A long motor pinion in a robot's elbow, 24 teeth of module 2, overhangs its motor shaft by 58 mm and needs support at its free end. Measured outward from that end, the pinion has an open 24 mm bore at least 20 mm deep, and a 6902 bearing (15 × 28 × 7 mm) sits in the housing wall from 8 to 15 mm; one M8 screw, its head outside the bearing, must pass through everything into the motor shaft and hold the pinion on. The teeth push sideways with up to 1.3 kN at 3,000 rpm in grease, and the firm builds 3,000 arms a year with one such pinion each.

One turned piece does two jobs: it is the bearing journal, and the washer that clamps the pinion.

A 14 mm long spigot of 24.024 mm presses into the pinion's bore and keeps the journal true to the teeth. A collar, 34 mm across and 5 mm thick, bears on the pinion's face inside the 43 mm root circle. A 19 mm shoulder follows, small enough to touch only the bearing's inner ring. The journal is 15 mm and reaches to 16 mm, so the screw head clears the bearing by 1 mm.

A 9 mm hole for the M8 screw runs through. At the journal's root the load gives 1,300 × 3.5 / 288 mm³ = 16 MPa, so C45 needs no hardening.

It is turned from bar, and spigot and journal are ground, as both carry fits of hundredths of a millimetre.

The part in build123d (millimetres):

```python
"""Pinion spindle."""

import math
from collections import namedtuple
from build123d import *

LEAD = 0.6  # lead-in of seats, spigots and shafts
TIGHT = 0.008  # k5 on shafts that carry bearings
PRESS = 0.001  # the spigot over the size of the pinion's bore, as a part of it
Motor = namedtuple("Motor", "side across length plate pilot holes screw shaft reach key key_top")
SMALL = Motor(side=130, across=126, length=190, plate=14, pilot=110, holes=145, screw=8, shaft=24, reach=46, key=8, key_top=15)
BEARINGS = {"6004": (20, 42, 12), "6007": (35, 62, 14), "6804": (20, 32, 7), "6816": (80, 100, 10), "6902": (15, 28, 7),
            "6211 2RS": (55, 100, 21),
            "6004 2RS": (20, 42, 12), "6007 2RS": (35, 62, 14), "6010 2RS": (50, 80, 16)}  # bore, outside, width; the spindle carries the 6902
WASHER_T = 5
SPINDLE_R = (BEARINGS["6902"][0] + TIGHT) / 2  # radius of the bearing's journal
SPINDLE_SHOULDER, SPINDLE_END, SPINDLE_SPIGOT = 8, 16, SMALL.shaft * (1 + PRESS) / 2
SPINDLE_OUTSIDE = [(SPINDLE_SPIGOT, -14), (SPINDLE_SPIGOT, 0), (17, 0), (17, WASHER_T), (9.5, WASHER_T), (9.5, SPINDLE_SHOULDER), (SPINDLE_R, SPINDLE_SHOULDER), (SPINDLE_R, SPINDLE_END)]
SPINDLE_INSIDE = [(4.5, -14), (4.5, SPINDLE_END)]


def point(axis, level, spot=(0, 0)):
    u, v = spot
    return Vector({"X": (level, u, v), "Y": (u, level, v), "Z": (u, v, level)}[axis[-1]])


def rounds(corners):
    """Each corner as the start, middle and end of its arc, and the radius, positive where it turns left."""
    arcs = []
    for before, (u, v, *r), after in zip([corners[-1], *corners], corners, [*corners[1:], corners[0]]):
        here = Vector(u, v)
        if not r or not r[0]:
            arcs.append((here, here, here, 0))
            continue
        back, on = (Vector(*before[:2]) - here).normalized(), (Vector(*after[:2]) - here).normalized()
        half = math.acos(back.dot(on)) / 2
        leg, rise = r[0] / math.tan(half), r[0] / math.sin(half) - r[0]
        arcs.append((here + back * leg, here + (back + on).normalized() * rise, here + on * leg, math.copysign(r[0], on.cross(back).Z)))
    return arcs


def outline(plane, corners):
    arcs = rounds(corners)
    with BuildSketch(plane) as sketch:
        with BuildLine():
            for (start, middle, end, r), following in zip(arcs, [*arcs[1:], arcs[0]]):
                if r:
                    ThreePointArc(start, middle, end)
                Line(end, following[0])
        make_face()
    return sketch.sketch


def turned(axis, profile, spot=(0, 0)):
    """A profile revolved about an axis through the spot."""
    origin, out = point(axis, 0, spot), point(axis, 0, (0, -1))
    with BuildPart() as body:
        revolve(outline(Plane(origin, x_dir=out, z_dir=out.cross(point(axis, 1))), profile), Axis(origin, point(axis, 1)))
    return body.part


def broken(side, outward, lead=LEAD):
    """One side of a turned piece, listed toward +z, with a lead-in on every edge that stands out."""
    steps = [(side[0][0] - outward, side[0][1]), *side, (side[-1][0] - outward, side[-1][1])]
    points = []
    for (r0, z0), (r, z), (r1, z1) in zip(steps, steps[1:], steps[2:]):
        if r and z0 == z and (r - r0) * outward > lead:
            points += [(r - outward * lead, z), (r, z + lead)]
        elif r and z1 == z and (r - r1) * outward > lead:
            points += [(r, z - lead), (r - outward * lead, z)]
        else:
            points.append((r, z))
    return points


outside = SPINDLE_OUTSIDE
inside = SPINDLE_INSIDE

inside = inside or [(0, outside[0][1]), (0, outside[-1][1])]

result = turned("Z", broken(outside, 1) + broken(inside, -1)[::-1])
```
